- Middle gear in the disc drive of a window cleaning robot: driven by a worm, it drives the disc's gear.
- It turns on a fixed steel pin, 3 mm across, between two stop faces 15.4 mm apart. Datum: the pin's axis and the lower stop.
- Worm: brass, two starts, right-hand, normal module 0.7, pitch diameter 6 mm. Its axis crosses 21.7 mm from the pin, 12.7 mm above the datum. Reduction 26 to 1.
- Disc gear: nylon, 60 teeth, module 0.8, profile shift −0.3, 29.2 mm from the pin, from 0.2 to 7.4 mm high. Above 8 mm, that gear's hub leaves 22 mm of radius free.
- Peak torque 0.38 N m, about 300 rpm, both directions.
- Greased, inside a housing, 0 to 40 °C.
- Required: 120,000 a year.

Two gears on one pin are best made as one piece, since no joint then carries the 0.38 N m. Acetal runs well on a steel pin, a brass worm and a nylon gear. The blank is moulded with its bore and pinion, and the slanted worm teeth are hobbed on that bore, so they run true to it.

Two starts at 26 to 1 give 52 teeth. They lean 13.5° to match the worm and are 7 mm wide. The centre distance leaves 13 teeth for the pinion. So few would be undercut, so it is shifted out by 0.3, the opposite of its partner.

The upper wheel is a cup: a 2 mm web, a rim about 1.9 mm thick under the teeth, and six ribs. In the mould the rim has no teeth yet and is about 3.5 mm thick, so it shrinks more than the web and comes out a little unround; the hobbing then trues it. The web also freezes before the rim and before the pinion, which is 2.9 mm thick under its teeth. Rim and pinion must therefore each have gates of their own, clear of the stop faces, and be packed until these freeze, or voids stay inside the pinion and in the middle of the rim, just under the later tooth roots.

The piece is 15 mm long, which leaves 0.2 mm at each end. The bore is 3.15 mm. The disc gear pushes with 0.38 N m/5.2 mm/cos 20° = 78 N. The worm, on nearly the opposite side, adds 0.38 N m/18.7 mm/cos 20° = 22 N. The pin thus bears up to 100 N, which over 3 × 15 mm is 2.2 MPa on average.

The part in FreeCAD (millimetres):

```python
"""Worm wheel. Z runs up the pin's axis from 25.3 mm below the lower stop; the worm crosses on the +X side, at SPLIT_Z."""

import math
import FreeCAD as App
import Part
from FreeCAD import Vector

WALL = 2
RIB = 1.2
LEAD_IN = 0.4
SPLIT_Z = 38
PRESSURE = 20
SPUR_MODULE = 0.8
PINION_TEETH = 13
SHIFT = 0.3
MODULE, TEETH, STARTS, WORM_PITCH_D = 0.7, 52, 2, 6  # the module is the normal one
LEAD_ANGLE = math.degrees(math.asin(STARTS * MODULE / WORM_PITCH_D))
AXIAL_MODULE = MODULE / math.cos(math.radians(LEAD_ANGLE))
WHEEL_PITCH_R = AXIAL_MODULE * TEETH / 2
WHEEL_RIM_R = WHEEL_PITCH_R - 4 * MODULE  # inside the worm wheel's rim
LAY_TURN = 25
LAY_FITS = (2.95, 3.15, 3.05)
PINION_Z = (25.5, 33.5)
WHEEL_Z = (33.5, 40.5)
WHEEL_BOSS_D = 7
Z_AXIS = Vector(0, 0, 1)


def sin(angle):
    return math.sin(math.radians(angle))


def cos(angle):
    return math.cos(math.radians(angle))


def tan(angle):
    return math.tan(math.radians(angle))


def turned(points):
    """An (r, z) outline revolved about Z."""
    outline = Part.makePolygon([Vector(r, 0, z) for r, z in [*points, points[0]]])
    return Part.Face(outline).revolve(Vector(0, 0, 0), Z_AXIS, 360)


def bore(d, z0, z1):
    """A hole with a lead-in at its mouth, z0."""
    return turned([(0, z0), (d / 2 + LEAD_IN, z0), (d / 2, z0 + LEAD_IN), (d / 2, z1), (0, z1)])


def toothed(teeth, module, turn, shift=0, helix=0):
    """The section of an involute gear with rounded roots; its first tooth points along turn."""
    pitch = module * teeth / 2 / cos(helix)
    base = pitch * math.cos(math.atan(tan(PRESSURE) / cos(helix)))
    root, tip = pitch + (shift - 1.25) * module, pitch + (shift + 1) * module
    foot = max(base, root + 0.2 * module)
    half = (90 + math.degrees(2 * shift * tan(PRESSURE))) / teeth

    def involute(r):
        angle = math.acos(base / r)
        return math.degrees(math.tan(angle) - angle)

    def at(r, tooth, angle=0):
        direction = turn + tooth * 360 / teeth + angle
        return Vector(r * cos(direction), r * sin(direction), 0)

    def flank(r, tooth, side):
        return at(r, tooth, side * (half + involute(pitch) - involute(r)))

    middle = (foot + tip) / 2
    curves = []
    for k in range(teeth):
        curves += [
            Part.Arc(flank(foot, k, -1), flank(middle, k, -1), flank(tip, k, -1)),
            Part.LineSegment(flank(tip, k, -1), flank(tip, k, 1)),
            Part.Arc(flank(tip, k, 1), flank(middle, k, 1), flank(foot, k, 1)),
            Part.Arc(flank(foot, k, 1), at(root, k + 0.5), flank(foot, k + 1, -1)),
        ]
    return Part.Wire([curve.toShape() for curve in curves])


low, high = WHEEL_Z
hub, rim, web = WHEEL_BOSS_D / 2, WHEEL_RIM_R, low + WALL

# the worm wheel's teeth, twisted about a straight spine
twist = math.degrees(tan(LEAD_ANGLE) / WHEEL_PITCH_R)  # for each millimetre
teeth = toothed(TEETH, MODULE, twist * (low - SPLIT_Z), helix=LEAD_ANGLE)
spine = Part.Wire([Part.makeLine(Vector(0, 0, 0), Vector(0, 0, high - low))])
guide = Part.Wire(Part.makeHelix(360 / twist, high - low, WHEEL_PITCH_R).Edges)
sweep = Part.BRepOffsetAPI.MakePipeShell(spine)
sweep.setAuxiliarySpine(guide, True, 0)
sweep.add(teeth)
sweep.build()
sweep.makeSolid()
wheel = sweep.shape().translated(Vector(0, 0, low))

# the cup between hub and rim; its drafted walls run on above the wheel
above = 2 * high - web
cup = turned([(hub, web), (rim, web), (rim + 0.2, above), (hub - 0.2, above)])
corners = [e for e in cup.Edges if isinstance(e.Curve, Part.Circle) and abs(e.CenterOfMass.z - web) < 1e-4]
wheel = wheel.cut(cup.makeFillet(0.5, corners))

# ribs, narrowing upwards by 1 degree a side
x, z0, z1 = hub - 0.5, web - 0.5, high - 1
top = RIB / 2 - (z1 - z0) * tan(1)
section = Part.makePolygon([
    Vector(x, -RIB / 2, z0),
    Vector(x, RIB / 2, z0),
    Vector(x, top, z1),
    Vector(x, -top, z1),
    Vector(x, -RIB / 2, z0),
])
rib = Part.Face(section).extrude(Vector(rim - hub + 1, 0, 0))
ribs = [rib.rotated(Vector(0, 0, 0), Z_AXIS, 60 * k) for k in range(6)]

# the pinion, sunk into the web
pinion = Part.Face(toothed(PINION_TEETH, SPUR_MODULE, LAY_TURN, SHIFT))
pinion = pinion.extrude(Vector(0, 0, PINION_Z[1] - PINION_Z[0] + WALL / 2)).translated(Vector(0, 0, PINION_Z[0]))

wheel = wheel.fuse([pinion, *ribs])
wheel = wheel.cut(bore(LAY_FITS[1], PINION_Z[0], high + 1))

result = wheel
Part.show(result)
```
